Design the insulator for seven meter jaws, 600 V, 200 A; 20,000 a year. Datum: meter centre, on the block's back. Up and left are positive.

- Jaw feet, 20 high x 16 wide: at ±36.5 up; 36.5, 12.2 and -36.5 across; a neutral one at -36.5, -12.2.
- Straps, 16 x 4, lie 9.5 out; they step aside 24 short of the lugs' centres and end 24 past them. Lugs on them: 75.5 up and 83.5 down, at 0 and ±48.7; 22 long, at most 26 wide for their first 21 mm.
- M5 screws hold the straps from the front, 17 above and below each lug's centre, plus one at -12.5, -12.2. Nuts 12 x 12 x 5 go behind and must stay put when a strap is off.
- Bolt heads with 11 mm washers stand 4.7 behind the straps, under each jaw and 6 either side of each lug's centre. The neutral's M4 lead screw is at 0, -12.2.
- Earthed M5 screws: 68 and -76 up, ±24.3.
- Neutral bar foot: ±20.5 up, from 37 left.
- Behind the block is an earthed steel plate; a 0.8 mm polycarbonate liner between them shuts the block's back.

Blades push and pull 75 N each; lugs see 17 N·m.

Glass-filled polyester (BMC) stands arcs and heat and doesn't creep like a thermoplastic under screws. It is compression moulded with about 1° of draft, and cored from behind to a 4 mm deck and 3 mm ribs.

Thirteen pockets, 12.5 square and 5.5 deep, keep the nuts from turning and under their holes; the liner shuts them in and keeps them off the earthed plate. Each nut bears on 144 - 24 = 120 mm². Windows in the deck take the bolt heads; those at the lugs reach under the nuts there and leave them 116 mm².

Barriers 22 mm high separate the poles. The earthed screws lie in wells of the same height, 17 mm across outside; between the lugs' narrow lower parts there is 48.7 - 26 = 22.7 mm for them. Cross walls shield the neutral jaw and the neutral bar, whose foot has an open bay.

Gussets 11 mm high stand 0.25 mm from the straps and, with their draft, 0.4 mm from the jaws, and keep these upright. Low cheeks beside each strap's outer end help the two screws, which share the torque at 17 / 0.034 = 500 N each.

The model, in build123d:

```python
"""Block."""

from build123d import *

BOTH = (1, -1)
ON = (Align.CENTER, Align.CENTER, Align.MIN)
M5_CLEAR = 5.5
COLLAR_CLEAR = 7
BLADES = 73  # ANSI C12.7 form 16S: upright blades 19 x 2.4
ROW, PITCH = BLADES / 2, BLADES / 3
LINE, LOAD = BOTH
POLES = [(r, column * PITCH, s) for r in BOTH for column, s in ((1.5, 1), (0.5, -1), (-1.5, -1))]
JAWS = [(r, column) for r, column, _ in POLES] + [(LOAD, -PITCH / 2)]
JAW_L = 20
JAW_W = 16
JAW_NUT_W = 12
PAD_L = 48
ANCHORS = 34
TAG_ANCHOR = 24
TAG_SCREW = ROW
WASHER_D = 11
LUG_AT = {LINE: 39, LOAD: 47}  # 103 to bend the cables at each end of the box; the nut that closes each load lug goes in between jaw and lug
LUGS = [(r * (ROW + LUG_AT[r]), column + s * PITCH / 2) for r, column, s in POLES]
ANCHOR_HOLES = [(up + s * ANCHORS / 2, across) for up, across in LUGS for s in BOTH] + [(TAG_ANCHOR - ROW, -PITCH / 2)]
NUT_L = 19
PIN_ROOM = 3
LUG_L = NUT_L + PIN_ROOM
LUG_BOLTS = 12
BAR_L = LUG_L + NUT_L
BAR_SIDE = 74
BAR_FOOT = 37
BLOCK_L, BLOCK_W, BLOCK_H, WALL, DECK_T = 211, 122, 9.5, 3, 4
BLOCK_MID = (LUG_AT[LINE] - LUG_AT[LOAD]) / 2
WELLS, WELL_D = [(BLOCK_MID + r * 72, s * PITCH) for r in BOTH for s in BOTH], 11
BARRIER_FROM, BARRIER_H, GUSSET_H, CHEEK_H, SEAT_PLAY = 16, 22, 11, 3.5, 0.5
HEAD_ROOM = 10.5  # between two nut pockets: wider than a lug bolt's head, narrower than a nut


def block_outline(inset=0, lap=0):
    """It has a bay for the neutral bar's foot."""
    with BuildSketch() as outline:
        with Locations((BLOCK_MID, 0)):
            RectangleRounded(BLOCK_L + 2 * (lap - inset), BLOCK_W + 2 * (lap - inset), 2 * WALL + lap - inset)
        with Locations((0, BAR_SIDE)):
            RectangleRounded(BAR_L + 2 + 2 * inset, 2 * (BAR_FOOT + 1 + inset), 1 + inset, mode=Mode.SUBTRACT)
    return outline.sketch


top, pocket = Plane.XY.offset(BLOCK_H), JAW_NUT_W + SEAT_PLAY
with BuildPart() as block:
    extrude(block_outline(), BLOCK_H, taper=1)
    with BuildSketch():  # cored from behind, between ribs; a pocket keeps each anchor nut under its hole and from turning
        add(block_outline(WALL))
        with GridLocations(1, 2 * PITCH, 1, 2):
            Rectangle(2 * BLOCK_L, WALL, mode=Mode.SUBTRACT)
        with GridLocations(BAR_L + 2 + WALL, 1, 2, 1):
            Rectangle(WALL, BLOCK_W, mode=Mode.SUBTRACT)
        Rectangle(2 * BLOCK_L, WALL, mode=Mode.SUBTRACT)
        with Locations(LUGS):
            Rectangle(ANCHORS + pocket + 2 * WALL, pocket + 2 * WALL + 1, mode=Mode.SUBTRACT)
            Rectangle(ANCHORS, HEAD_ROOM)
        with Locations(ANCHOR_HOLES[-1]):
            Rectangle(pocket + 2 * WALL + 1, PITCH, mode=Mode.SUBTRACT)
        with Locations(ANCHOR_HOLES):
            Rectangle(pocket, pocket)
    extrude(amount=BLOCK_H - DECK_T, taper=1, mode=Mode.SUBTRACT)
    with Locations(ANCHOR_HOLES):
        Hole(M5_CLEAR / 2)
    with BuildSketch(top):  # windows for the heads of the lug and jaw bolts, and for the tag's screw
        with Locations(LUGS):
            SlotCenterToCenter(LUG_BOLTS, WASHER_D + 1)
        with Locations([(r * ROW, column) for r, column in JAWS]):
            Circle((WASHER_D + 1) / 2)
        with Locations((TAG_SCREW - ROW, -PITCH / 2)):
            Circle(COLLAR_CLEAR / 2)
    extrude(amount=-DECK_T, taper=2, mode=Mode.SUBTRACT)
    with BuildSketch(top):  # barriers between the poles: two run to the ends, the others up to the straps' steps
        for r in BOTH:
            step, end = ROW + LUG_AT[r] - PAD_L / 2 - 1, BLOCK_L / 2 + r * BLOCK_MID - 1
            for column in range(-2, 3):
                reach = end if column % 2 else step
                with Locations((r * (BARRIER_FROM + reach) / 2, column * PITCH)):
                    Rectangle(reach - BARRIER_FROM, WALL)
            with Locations((r * (step - WALL / 2), -PITCH / 2), (r * (ROW - (JAW_L + WALL) / 2 - 1), 1.5 * PITCH)):
                Rectangle(WALL, PITCH)  # cross walls shield the neutral jaw and the neutral bar
        add(block_outline(SEAT_PLAY), mode=Mode.INTERSECT)
    extrude(amount=BARRIER_H, taper=1)
    with Locations(WELLS):  # the earthed screws lie deep in wells
        Cone(WELL_D / 2 + WALL, WELL_D / 2 + WALL + 0.2, BLOCK_H, align=ON)
        Hole(M5_CLEAR / 2)
        with Locations((0, 0, BLOCK_H)):
            Cone(WELL_D / 2 + WALL, WELL_D / 2 + WALL - 0.4, BARRIER_H, align=ON)
        with Locations((0, 0, DECK_T)):
            Cone(WELL_D / 2, WELL_D / 2 + 0.5, BLOCK_H + BARRIER_H, align=ON, mode=Mode.SUBTRACT)
    with BuildSketch(top), GridLocations(BLADES, PITCH, 2, 5), GridLocations(JAW_L - 2 * WALL, 1, 2, 1):
        Rectangle(WALL, PITCH - JAW_W - SEAT_PLAY)  # gussets keep the jaws upright
    extrude(amount=GUSSET_H, taper=1)
    with BuildSketch(top), Locations([(up + r * ANCHORS / 2, across) for (up, across), (r, *_) in zip(LUGS, POLES)]):
        with GridLocations(1, JAW_W + SEAT_PLAY + WALL, 1, 2):  # cheeks take the clamp screw's torque off the jaw
            Rectangle(LUG_L / 2, WALL)
    extrude(amount=CHEEK_H, taper=1)

result = block.part
```
